- Job: holds a cabinet door shut against its foam seal when the latch is turned a quarter turn.
- Datum: the latch spindle's axis. The spindle ends in a 6 mm square, 2.9 mm long, with an M4 thread in its end.
- The cam grips behind a flat steel strip on the frame. The strip lies 26 to 48 mm from the axis, and its back is level with the root of the square.
- A frame post begins 48 mm from the axis. Nothing may touch it as the cam turns.
- Before latching, the seal holds the door 2.5 mm further out than its shut position.
- Left and right doors turn opposite ways; one piece should serve both.
- Dry indoor cabinet, worked by hand.
- 240 a year.

The cam has to catch a door that still stands 2.5 mm out and draw it in. A flat tongue would hit the strip's edge. Two wings, one on each side, therefore rise at 15° away from the strip. At the tip their underside is 3.9 mm up, enough to pass over the edge, and having both lets the cam serve either door.

It is laser-cut from 3 mm S235, bent and zinc plated. The thickness is just over the 2.9 mm square, so the end screw clamps the cam and not the spindle. The square hole is 6.2 wide, in a round hub of 30.

The tongue reaches 40 mm and so lies 14 mm behind the strip. The wings are 18 long, and their outer corners swing at a radius of about 46, which clears the post at 48.

The model, in OpenSCAD:

```openscad
// Latch cam.

$fn = 96;
eps = 0.01;

PLAY = 0.1;  // slides
THICK_BEND_R = 3;  // in sheet of 3
SECTION_H = 60;
OPENING_X = SECTION_H / 2;
LATCH_X = 78;
LATCH_SQUARE = 6;
CAM_T = 3;
CAM_W = 15;
CAM_HUB_D = 30;
CAM_REACH = LATCH_X - OPENING_X - 8;
// two wings draw the door onto its seal
CAM_FLAT = CAM_W + 2;
CAM_WING = [18, 15];
CAM_RAMP = 15;
BEND_STEPS = 8;

function polar(radius, angle, centre = [0, 0]) =
    centre + radius * [cos(angle), sin(angle)];

function reversed(points) = [for (i = [len(points) - 1 : -1 : 0]) points[i]];

function mirrored(points) = [for (p = points) [-p[0], p[1]]];

// Section of the sheet bent up into a wing on either side.
module wings_profile() {
    knee = [CAM_FLAT / 2, CAM_T / 2];
    tip = polar(CAM_WING[1], CAM_RAMP, knee);
    middle_r = THICK_BEND_R + CAM_T / 2;
    centre = knee + middle_r * [-tan(CAM_RAMP / 2), 1];

    // One face of the sheet, from the bend to the tip
    function face(r) = concat(
        [for (i = [0 : BEND_STEPS]) polar(r, -90 + CAM_RAMP * i / BEND_STEPS, centre)],
        [polar(r - middle_r, CAM_RAMP - 90, tip)]
    );

    lower = face(THICK_BEND_R + CAM_T);
    upper = face(THICK_BEND_R);
    polygon(concat(lower, reversed(upper), mirrored(upper), reversed(mirrored(lower))));
}

// Its face z = 0 bears on the door stop; the wings are bent away from it.
module latch_cam() {
    square_w = LATCH_SQUARE + 2 * PLAY;
    difference() {
        union() {
            cylinder(d = CAM_HUB_D, h = CAM_T);
            translate([0, -CAM_W / 2, 0])
                cube([CAM_REACH, CAM_W, CAM_T]);
            translate([CAM_REACH - CAM_WING[0], 0, 0])
                rotate([90, 0, 90])
                    linear_extrude(height = CAM_WING[0])
                        wings_profile();
        }
        translate([-square_w / 2, -square_w / 2, -eps])
            cube([square_w, square_w, CAM_T + 2 * eps]);
    }
}

latch_cam();
```
